In each pole of a 400 A breaker, this part joins the supply terminal to the fixed contact. Measure inward from the terminal bolt's axis, and forward from the mounting plate.
- Supply bars or lugs, up to 32 mm wide, seat 18.8 mm forward on an M10 bolt, with its nut behind. The case ends 12.5 mm outward.
- The case supports the terminal at 14 mm forward. M4 screws come from behind, 17.5 mm inward and 8.5 mm either side.
- The fixed contact, 10 × 12 mm, and an arc runner are brazed on at 21.5 mm forward; the contact's centre is 35.5 mm inward.
- Further in, the case has a trough 32.5 mm wide, with its floor 4 mm forward, ending 54.5 mm inward. Its outer end slopes at 60°, from 22 mm inward down to the floor at 27.8 mm.
- The moving arm runs inward from the contact. In a short circuit, this part's current must help to throw it open.
- 400 A continuous in 40 °C air; breaks 36 kA; cable pull 578 N.
- 180,000 a year.

Two currents repel when they run in opposite directions. The arm carries its current inward from the contact, so this conductor has to arrive there flowing outward. It therefore drops from the terminal to the trough's floor, runs inward under the contact and doubles back. The free end stops about 2 mm short of the rising part; if they touched, the current would skip the loop.

I bend it from 31.75 × 4.76 mm copper bar, which fills the trough's width and needs no joint. That is 151 mm², or 2.6 A/mm² at 400 A. Across the two screw holes 113 mm² is left, 3.5 A/mm². The bends have a 4 mm inside radius, close to the bar's thickness, and leave 8 mm inside the loop for the bending tool.

The terminal pad has a 10.5 mm hole for the M10 bolt and two M4 threads. A 578 N pull puts 578 / (2 × 8.8) = 33 MPa on the screws. Silver plating keeps the bolted joint's resistance low.

CAD program (OpenSCAD, mm):

```openscad
// Line conductor. It doubles back under the contact, so that a fault current throws the arm open and drives the arc into the chute.
// y runs outward from the case's far end, with the terminal bolt's axis at y = 192.5; z runs forward from the mounting plate.

$fn = 96;
eps = 0.01;

HEIGHT = 205;
SIDES = [-1, 1];
TERMINAL = 12.5;
BAR_T = 4.76;
BAR_R = 4;
PAD = 14;
PAD_W = 31.75;
STUD_HOLE = 10.5;
LINE_END = HEIGHT - 1;
PAD_CORNER = 4;
PAD_EDGE = 1.5;
DIMPLE_D = 2.6;
DIMPLES = [for (s = SIDES) [s * 12.5, 199.5]];
// the line conductor's reverse loop
LOOP = 147;
LOOP_FLOOR = 4;
LOOP_END = 164;
JOGGLE = 170;
JOGGLE_ANGLE = 60;
LOOP_TOP = LOOP_FLOOR + 2 * (BAR_R + BAR_T);
JOGGLE_FOOT = JOGGLE - (PAD - LOOP_FLOOR) / tan(JOGGLE_ANGLE);
LINE_SCREWS = [for (s = SIDES) [s * 8.5, 175]];

function unit(v) = v / norm(v);

// The points of an arc that rounds corner p, on the way from a to b.
function arc(a, p, b, radius) =
    let (u = unit(a - p), v = unit(b - p),
         half = acos(u * v) / 2,
         centre = p + unit(u + v) * radius / sin(half),
         from = p + u * radius / tan(half) - centre,
         start = atan2(from[1], from[0]),
         sweep = (180 - 2 * half) * sign(cross(-u, v)),
         n = ceil($fn * abs(sweep) / 360))
    [for (i = [0 : n]) centre + radius * [cos(start + sweep * i / n), sin(start + sweep * i / n)]];

// A polygon, in which a third number rounds that corner.
module outline(corners) {
    n = len(corners);
    points = [for (c = corners) [c[0], c[1]]];
    polygon([for (i = [0 : n - 1])
        each len(corners[i]) == 3
            ? arc(points[(i + n - 1) % n], points[i], points[(i + 1) % n], corners[i][2])
            : [points[i]]]);
}

module pegs(places, diameter, start, end) {
    for (place = places)
        translate([place[0], place[1], start])
            cylinder(d = diameter, h = end - start);
}

// A side view, extruded to both sides of the middle.
module across(width) {
    rotate([90, 0, 90])
        linear_extrude(height = width, center = true)
            children();
}

module half_ring(inside, outside) {
    difference() {
        circle(outside);
        circle(inside);
        translate([0, -2 * outside])
            square([2 * outside, 4 * outside]);
    }
}

outer = BAR_R + BAR_T;
lean = BAR_T * tan(JOGGLE_ANGLE / 2);
end = LINE_END;
top = PAD + BAR_T;
side = [
    [end, PAD],
    [JOGGLE, PAD, BAR_R],
    [JOGGLE_FOOT, LOOP_FLOOR, outer],
    [LOOP, LOOP_FLOOR],
    [LOOP, LOOP_FLOOR + BAR_T],
    [JOGGLE_FOOT - lean, LOOP_FLOOR + BAR_T, BAR_R],
    [JOGGLE - lean, top, outer],
    [end, top, PAD_EDGE]
];

difference() {
    intersection() {
        across(PAD_W + 2 * eps) {
            outline(side);
            translate([LOOP, LOOP_FLOOR + outer])
                half_ring(BAR_R, outer);
            translate([LOOP, LOOP_TOP - BAR_T])
                square([LOOP_END - LOOP, BAR_T]);
        }
        linear_extrude(height = LOOP_TOP + 1)
            outline([
                [PAD_W / 2, 0],
                [PAD_W / 2, end, PAD_CORNER],
                [-PAD_W / 2, end, PAD_CORNER],
                [-PAD_W / 2, 0]
            ]);
    }
    pegs([[0, HEIGHT - TERMINAL]], STUD_HOLE, PAD - eps, top + eps);
    pegs(LINE_SCREWS, 4, PAD - eps, top + eps);
    for (place = DIMPLES)
        translate([place[0], place[1], top - DIMPLE_D / 2])
            cylinder(r1 = 0, r2 = DIMPLE_D / 2 + eps, h = DIMPLE_D / 2 + eps);
}
```
